A cable plug passes through an opening in the roof of a gripper's housing, under a small circuit board. This seal keeps dust and splashes out of the housing at that opening.

- Housing: a recess of 14.6 x 19.4 mm, 1 mm deep, corner radius 2.2 mm. The plug's opening, 8.8 x 14 mm with corner radius 2 mm, lies in its middle and must stay clear.
- Circuit board: flat, 14.6 x 21 mm, centred over the recess. Its underside is 1.3 mm above the recess floor, and it is held down from above round its middle, so the seal must press on it only lightly.
- IP54, 5 to 40 °C.
- It is laid in by hand; the board may be taken off and refitted.
- Quantity: 500 a year.

Light pressure on a thin board rules out solid rubber here. Closed-cell foam closes the gap with little force and doesn't soak up water.

The gap is 1.3 mm. I choose foam 2 mm thick, so it is squeezed by 35%, enough to follow an uneven board. Free, it stands 1 mm above the recess, so the recess still holds it in place while the board goes on.

The outline is 14.2 x 19 mm, 0.2 mm clear of the recess all round, so it drops in without buckling. The opening matches the plug's way. That leaves a sealing band 2.7 mm wide along the long sides and 2.5 mm at the ends. A steel-rule die cuts both outlines at once.

The model, in build123d:

```python
"""Contact gasket."""

from functools import cache
from build123d import *

CONTACT_BAY_X = -12.5
CARRIER_L = 13
CARRIER_X = CONTACT_BAY_X - CARRIER_L / 2
CONTACT_GASKET_SIZE = (14.2, 19)
CONTACT_GASKET_T = 2
PLUG_WAY_SIZE = (8.8, 14)
WINDOW_R = 2


def contact_window(size, margin=0):
    """An outline about the middle of the recess, which lies at x = -19 from the middle of the gripper."""
    with BuildSketch() as window:
        with Locations((CARRIER_X, 0)):
            RectangleRounded(size[0] + 2 * margin, size[1] + 2 * margin, WINDOW_R + margin)
    return window.sketch


@cache
def make_contact_gasket():
    """Seals the way of the supply plug, between housing and contact board."""
    with BuildPart() as gasket:
        with BuildSketch():
            add(contact_window(CONTACT_GASKET_SIZE))
            add(contact_window(PLUG_WAY_SIZE), mode=Mode.SUBTRACT)
        extrude(amount=CONTACT_GASKET_T)
    return gasket.part


result = make_contact_gasket()
```
